- Job: join grippers to the last reducer of a 240 kg robot arm. 200 a year.
- Datum: the tool face, z = 0, with z running back toward the arm.
- Gripper side: six M16 threads, 24 mm deep, on a 160 mm circle, the first at 90°; two 10 mm dowels, 20 mm deep, on a 165 mm circle at 120° and 300°, seen from the gripper.
- Reducer side: a turning carrier 131.96 mm across ends at z = 30. It has twelve M12 threads, 22 mm deep, on a 102 mm circle from 15°, and a 10 mm diamond pin, 32 mm from the axis at 0°, which stands 12 mm proud.
- The reducer's fixed case, 192 mm across, begins at z = 38.
- An 8 mm setting pin enters radially at 180°, z = 18, and needs 16 mm of depth.
- Torque 1,000 N m, 2,500 at peak. The load's centre lies 138 mm beyond the tool face.
- Grippers are changed often, in dusty halls.

The flange must centre on the carrier, pass 2,500 N m and leave a clear face for grippers. I turn it from 42CrMo4, whose threads stand repeated gripper changes, then drill, tap, ream and blacken it.

It is 192 mm across and 36 mm thick. A 132 mm recess, 6 mm deep, takes the carrier, and the rim around it stops 2 mm short of the fixed case. From the front, a 125 mm recess 18 mm deep sinks the twelve M12 heads 6 mm below the tool face and leaves a 12 mm web under them. At about 61 kN each the screws hold 12 × 61 × 0.15 × 0.051 = 5.6 kN m by friction, over twice the peak.

The carrier's pin has a reamed hole right through the web. The M16 holes are drilled through the thick rim, with 9.5 mm of steel toward the front recess and 8 mm outside.

CAD program (build123d, mm):

```python
"""Tool flange."""

import math
from typing import NamedTuple
from build123d import *

class Bolts(NamedTuple):
    """A ring of socket cap screws."""
    count: int
    size: int
    length: int
    circle: float
    start: float = 0

    @property
    def points(self):
        return [polar(self.circle / 2, self.start + 360 * k / self.count) for k in range(self.count)]


class Reducer(NamedTuple):
    """A cycloidal reducer. Its case bears on z = 0, its pilot and gears lie behind that, and its carrier ends at z = out."""
    name: str
    outside: int
    flange: int
    pilot: int
    back: int
    out: int
    carrier: int
    recess: int  # how deep the carrier sits in its link
    shaft: int  # the input's outside
    case_bolts: Bolts
    out_bolts: Bolts
    grip: int  # metal under the heads of the carrier's screws
    ratio: float
    kg: tuple  # case, carrier, input
    dowel: int  # from the axis to the carrier's dowel
    sunk: int = 0  # counterbores of the case's screws


def polar(radius, angle):
    return radius * math.cos(math.radians(angle)), radius * math.sin(math.radians(angle))


def facing(origin, normal, x=None):
    """A plane at origin that looks along normal."""
    return Plane(origin, x or ((0, 1, 0) if normal[0] else (1, 0, 0)), normal)


DOWN = (0, 0, -1)
RIGHT = (1, 0, 0)
LEFT = (-1, 0, 0)
WRIST = 268
STOCK = 4  # on machined faces of castings
EDGE = 1
TAP_DRILL = {3: 2.5, 4: 3.3, 5: 4.2, 6: 5, 8: 6.8, 10: 8.5, 12: 10.2, 16: 14, 20: 17.5}
CLEARANCE = {3: 3.4, 4: 4.5, 5: 5.5, 6: 6.6, 8: 9, 10: 11, 12: 13.5, 16: 17.5, 20: 22}
SPLINE_ANGLE = 25  # the steepest hob, where the standard has 30 degrees
SPLINE_PLAY = 0.05
ZERO_PIN, ZERO_DEEP = 8, 16
J6_REDUCER = Reducer("cycloidal reducer 1000 N m 41:1", 192, 30, 150, 46, 38, 132, 6, 36, Bolts(16, 8, 35, 172, 11.25), Bolts(12, 12, 30, 102, 15), 12, 41, (4, 8, 0.3), 32, 10)
CARRIER_DOWEL = (10, 24)
J6_CASE_Z = -200
J6_ZERO = 18
TOOL_FLANGE, TOOL_RECESS = 192, (125, 18)
TOOL_BOLTS, TOOL_THREAD, TOOL_DOWELS = Bolts(6, 16, 40, 160, 90), 24, [polar(82.5, 120), polar(82.5, 300)]


class Seat(NamedTuple):
    """A milled face or bore: its floor lies on plane, and all above it is cleared to height. outline: a diameter or a face."""
    name: str
    plane: Plane
    outline: object
    height: float = 3 * STOCK
    lead: float = 0  # the lead-in at the mouth of a fit
    slope: int = 45  # of the lead-in, from the axis

    def solid(self):
        if isinstance(self.outline, Face):
            return Solid.extrude(self.plane * self.outline, self.plane.z_dir * self.height)
        r = self.outline / 2
        mouth = [(r, self.height - self.lead), (r + self.lead * math.tan(math.radians(self.slope)), self.height)] if self.lead else [(r, self.height)]
        return spun([(0, 0), (r, 0), *mouth, (0, self.height)], self.plane)


class Holes(NamedTuple):
    """Drilled holes that go in from plane. A tapped one has its thread's size and depth; above: metal that may stand over the plane."""
    name: str
    plane: Plane
    points: list
    d: float
    depth: float
    thread: int = 0
    thread_depth: float = 0
    reamed: bool = False
    above: float = 0
    pitch: float = 0  # of a fine thread

    def solids(self):
        r = self.d / 2
        mouth = [(self.thread / 2, self.above), (self.thread / 2, -self.thread_depth), (r, -self.thread_depth)] if self.thread else [(r, self.above)]
        drill = spun([(0, self.above), *mouth, (r, -self.depth), (0, -self.depth - r * math.tan(math.radians(31)))])
        return [drill.moved(self.plane.location * Pos(x, y)) for x, y in self.points]


class Rim(NamedTuple):
    """A chamfer round the outside of a machined face, which lies on plane. outline: a diameter or a face."""
    plane: Plane
    outline: object
    size: float = EDGE
    name: str = "chamfer"

    def wire(self, more=0):
        wire = self.outline.outer_wire() if isinstance(self.outline, Face) else Wire.make_circle(self.outline / 2)
        return wire.offset_2d(more, Kind.ARC) if more else wire

    def solid(self):
        if isinstance(self.outline, Face):
            kept = Solid.extrude_taper(Plane.XY.offset(-self.size - 3) * Face(self.wire(3)), (0, 0, self.size + 4), 45)
            return prism(Face(self.wire(2)), -self.size - 2.5, 0.5).cut(kept).moved(self.plane.location)
        r = self.outline / 2
        return spun([(r - self.size - STOCK, STOCK), (r + self.size + 4 + STOCK, STOCK), (r + 2, -self.size - 2)], self.plane)


def clear_for(name, plane, bolts, depth):
    return Holes(name, plane, bolts.points, CLEARANCE[bolts.size], depth)


def zero_hole(at, way, depth=ZERO_DEEP, above=0):
    return Holes("zero hole", facing(at, way), [(0, 0)], ZERO_PIN, depth, reamed=True, above=above)


def machine(features):
    for cuts in ([f.solid() for f in features if isinstance(f, Seat)], [f.solid() for f in features if isinstance(f, Rim)], [s for f in features if isinstance(f, Holes) for s in f.solids()]):
        if cuts:
            add(cuts, mode=Mode.SUBTRACT)


def outline(points):
    """A face through corners (u, v) or (u, v, radius)."""
    edges, ends = [], []
    for k, p in enumerate(points):
        at = Vector(*p[:2])
        if len(p) > 2:
            a, b = ((Vector(*points[(k + s) % len(points)][:2]) - at).normalized() for s in (-1, 1))
            half = math.radians(a.get_angle(b)) / 2
            ends.append((at + a * (p[2] / math.tan(half)), at + b * (p[2] / math.tan(half))))
            edges.append(Edge.make_three_point_arc(ends[-1][0], at + (a + b).normalized() * (p[2] / math.sin(half) - p[2]), ends[-1][1]))
        else:
            ends.append((at, at))
    edges += [Edge.make_line(a[1], b[0]) for a, b in zip(ends, ends[1:] + ends[:1]) if (a[1] - b[0]).length > 1e-6]
    return Face(Wire(edges))


def spun(points, plane=Plane.XY):
    """The solid that a half section of (radius, height) sweeps about the plane's normal."""
    return Solid.revolve(Plane.XZ * outline(points), 360, Axis.Z).moved(plane.location)


def hull(circles):
    """The face that a band round circles (u, v, radius), listed anticlockwise, encloses."""
    ways = []
    for (u, v, r), (u2, v2, r2) in zip(circles, circles[1:] + circles[:1]):
        ways.append(math.degrees(math.atan2(v2 - v, u2 - u) - math.acos((r - r2) / math.hypot(u2 - u, v2 - v))))
    on = lambda c, angle: Vector(c[0], c[1]) + Vector(*polar(c[2], angle))
    edges = []
    for k, c in enumerate(circles):
        edges.append(Edge.make_three_point_arc(on(c, ways[k - 1]), on(c, ways[k - 1] + (ways[k] - ways[k - 1]) % 360 / 2), on(c, ways[k])))
        edges.append(Edge.make_line(on(c, ways[k]), on(circles[(k + 1) % len(circles)], ways[k])))
    return Face(Wire(edges))


def prism(face, start, end, plane=Plane.XY):
    return Solid.extrude(plane.offset(start) * face, plane.z_dir * (end - start))


def section_of(corners):
    """A turned piece's half section as (radius, z), from corners (diameter, z) or (diameter, z, chamfer)."""
    points = [Vector(c[0] / 2, c[1]) for c in corners]
    out = []
    for k, c in enumerate(corners):
        near = (points[k - 1], points[(k + 1) % len(points)]) if len(c) > 2 else ()
        out += [points[k] + (q - points[k]).normalized() * c[2] for q in near] or [points[k]]
    return [(round(p.X, 4), round(p.Y, 4)) for p in out]


def turn(corners):
    revolve(Plane.XZ * outline(section_of(corners)), Axis.Z)


def keyseat(d, z, key):
    """A closed keyseat on +x of a shaft, with its middle at z."""
    width, _, length, depth = key
    add(prism(slot(length, width), d / 2 - depth, d / 2 + 1, Plane((0, 0, z), (0, 0, 1), RIGHT)), mode=Mode.SUBTRACT)


def slot(length, width):
    return hull([(-(length - width) / 2, 0, width / 2), ((length - width) / 2, 0, width / 2)])


def half_tooth(module, teeth, radius, backlash, pressure_angle=20):
    """Half the angle that an involute tooth spans at radius."""
    pitch, pressure = module * teeth / 2, math.radians(pressure_angle)
    here = math.acos(min(1, pitch * math.cos(pressure) / radius))
    return math.degrees((math.pi * module / 2 - backlash) / (2 * pitch) + math.tan(pressure) - pressure - math.tan(here) + here)


def spline_corners(spline, diameters, play):
    """The corners of a shaft's teeth, at these diameters on each flank. One tooth stands on +x."""
    flank = [(d / 2, half_tooth(spline.module, spline.teeth, d / 2, play, SPLINE_ANGLE)) for d in diameters]
    tooth = [*((r, -half) for r, half in flank), *flank[::-1]]
    return [polar(r, angle + 360 * k / spline.teeth) for k in range(spline.teeth) for r, angle in tooth]


def spline_teeth(spline, start, end):
    """Cuts the teeth into a shaft's end between start and end."""
    corners = spline_corners(spline, (spline.root + 0.2, spline.minor - 0.6, spline.module * spline.teeth, spline.tip + 0.4), SPLINE_PLAY)
    gaps = [outline((corners + corners[:4])[k:k + 8]) for k in range(4, len(corners), 8)]
    add([prism(gap, start, end) for gap in gaps], mode=Mode.SUBTRACT)


def carrier_dowel(floor, reducer):
    return Holes("carrier dowel", floor, [(reducer.dowel, 0)], CARRIER_DOWEL[0], CARRIER_DOWEL[1] / 2 + 2, reamed=True)


FLANGE_FLOOR = WRIST + J6_CASE_Z - J6_REDUCER.out  # from the tool face to the carrier
FLANGE_BACK = FLANGE_FLOOR + J6_REDUCER.recess
TOOL_FLANGE_SECTION = [(0, TOOL_RECESS[1]), (TOOL_RECESS[0], TOOL_RECESS[1]), (TOOL_RECESS[0], 0, 1), (TOOL_FLANGE, 0, 1), (TOOL_FLANGE, FLANGE_BACK, 1), (J6_REDUCER.carrier, FLANGE_BACK, 1), (J6_REDUCER.carrier, FLANGE_FLOOR), (0, FLANGE_FLOOR)]
TOOL_FACE = facing((0, 0, 0), DOWN)
TOOL_FLANGE_HOLES = [clear_for("carrier screws", TOOL_FACE, J6_REDUCER.out_bolts, FLANGE_FLOOR + 1), Holes("tool threads", TOOL_FACE, TOOL_BOLTS.points, TAP_DRILL[16], FLANGE_BACK + 1, 16, TOOL_THREAD),
                     Holes("tool dowels", TOOL_FACE, TOOL_DOWELS, 10, 20, reamed=True), carrier_dowel(Plane.XY.offset(FLANGE_FLOOR), J6_REDUCER), zero_hole((-TOOL_FLANGE / 2, 0, J6_ZERO), LEFT)]
section = TOOL_FLANGE_SECTION
holes = TOOL_FLANGE_HOLES
keyseats = ()
splines = ()

with BuildPart() as part:
    turn(section)
    if holes:
        machine(holes)
    for d, z, key in keyseats:
        keyseat(d, z, key)
    for spline, z in splines:
        spline_teeth(spline, z - 0.2, z + spline.length + 0.2)

result = part.part
```
